Between the 8 mm thick ring under a robot's shoulder gear and its inner arm there is a gap of 51 mm to bridge. The part that does it hangs the whole arm and turns with it.

Take the arm's deck as z 0, on the shoulder axis. The deck has a recess 92 mm across and 3 mm deep. At z 51 sits the ring, 118 mm across, with a spigot of 85.96 mm that reaches 3 mm down. Twelve M5 bolts come up from the arm into the gear on a 100 mm circle, the first at 15 degrees. A cable bundle 19 mm thick runs down the middle and must turn freely.

Peak torque is 216 N m, with a tilting moment of about 310 N m. The part is in view, in a booth with solvent vapour. Purge air inside the arm keeps the vapour out, so the part's joints must be tight. We build 300 a year.

A thick tube does the whole job, so I turn it from 6061-T6 bar, drill it and paint its outside. The end faces, the spigot and the bore are masked and stay bare: a coat of 0.05 mm would add 0.1 mm to a spigot that has 0.04 mm of play, and bolts slacken on paint. Flange sealant on both end faces keeps the purge air in.

The bore is 86 mm and locates on the ring's spigot. At the foot a spigot of 91.96 mm, 2.5 mm long, centres it in the arm's recess and stops short of the floor, so the load goes through the flat faces. The outside is 115 mm, which leaves more than 4 mm of metal on each side of the 5.5 mm bolt holes.

The tube is lightly stressed: 310 N m over a 115/86 section gives about 3 MPa. Friction carries the torque. At 50 mm radius, 216 N m is 4,320 N, or 360 N a bolt, and a bolt tightened to 6 kN holds about 900 N at a friction of 0.15. No keys or pins are needed.

The part in CadQuery (millimetres):

```python
"""Neck."""

import cadquery as cq

BASE_Z = 491
ARM_Z = 337
LEAD_IN = 0.5
PLAY = 0.04
CLEAR = {3: 3.4, 4: 4.5, 5: 5.5, 6: 6.6}
SHOULDER = dict(screw=5, out_h=34, out_bolts_d=100, out_bolts_count=12, out_bolts_start=15,
                ring_h=8, ring_spigot=86)
ARM_H = 61
NECK_D, NECK_BORE, NECK_SPIGOT = 115, SHOULDER["ring_spigot"], 92
NECK_H = BASE_Z - SHOULDER["out_h"] - SHOULDER["ring_h"] - ARM_Z - ARM_H

spigot = cq.Workplane("XY").circle((NECK_SPIGOT - PLAY) / 2).extrude(-2.5)
bore = cq.Workplane("XY", origin=(0, 0, -2.5)).circle(NECK_BORE / 2).extrude(NECK_H + 2.5)
bolts = (
    cq.Workplane("XY")
    .polarArray(SHOULDER["out_bolts_d"] / 2, SHOULDER["out_bolts_start"], 360, SHOULDER["out_bolts_count"])
    .circle(CLEAR[SHOULDER["screw"]] / 2)
    .extrude(NECK_H)
)

result = (
    cq.Workplane("XY")
    .circle(NECK_D / 2)
    .extrude(NECK_H)
    .edges("%CIRCLE")
    .chamfer(LEAD_IN)
    .union(spigot)
    .cut(bore)
    .faces("<Z")
    .edges()
    .chamfer(LEAD_IN)
    .faces(">Z")
    .edges(cq.selectors.RadiusNthSelector(0))
    .chamfer(LEAD_IN)
    .cut(bolts)
)
```
